A desk lamp's base has a printed plastic cap, through which an upright aluminium sleeve slides 27.5 mm and turns half a revolution. We need the part that guides the sleeve there. The sleeve is 24.97 mm across and hard-anodised. The cap offers a round seat of 27.7 mm, 4.2 mm deep, open below and closed above by a lip with a 25.8 mm hole. A clip on the sleeve rises to 5.7 mm below that lip. The side load is about 5 N, in a dry room, with some twenty movements a day for five years. Ten are needed a year.

The sleeve's hard coating would wear a printed hole, and a printed hole isn't round enough for a close fit. A thin metal ring solves both. I choose brass: it runs dry against the anodised sleeve and turns easily from tube.

The bore is 25.07 mm, which leaves 0.1 mm on the diameter for sliding. The outside is 27.4 mm, 0.3 mm under the seat, so the ring can centre itself on the sleeve while its adhesive sets. That leaves a wall of 1.17 mm. The length of 4.2 mm fills the seat and stays 1.5 mm clear of the rising clip. At 5 N the pressure is 5 / (25 x 4.2) = 0.05 MPa, so a longer bearing isn't needed. Both outer edges have 0.3 mm chamfers to enter the seat. Bore and outside are turned in one chucking, which keeps them concentric.

The part in OpenSCAD (millimetres):

```openscad
// Cap liner.

$fn = 96;

PRINT_GAP = 0.3;  // on the diameter of a bonded seat that stays as printed
RETAINER_GAP = 0.03;  // the sleeve is this much under the bore of its ball bearing: a slip fit
SLIDE = 0.1;
LEAD_IN = 0.3;
SWIVEL_A = [25, 37, 7];  // 6805
CAP_LINER_D = 27.7;
CAP_LINER_L = 4.2;
SLEEVE_A_D = SWIVEL_A[0] - RETAINER_GAP;

outside = CAP_LINER_D - PRINT_GAP;
bore = SLEEVE_A_D + SLIDE;
length = CAP_LINER_L;
edge = LEAD_IN;

rotate_extrude()
    polygon([
        [bore / 2, 0],
        [outside / 2 - edge, 0],
        [outside / 2, edge],
        [outside / 2, length - edge],
        [outside / 2 - edge, length],
        [bore / 2, length]
    ]);
```
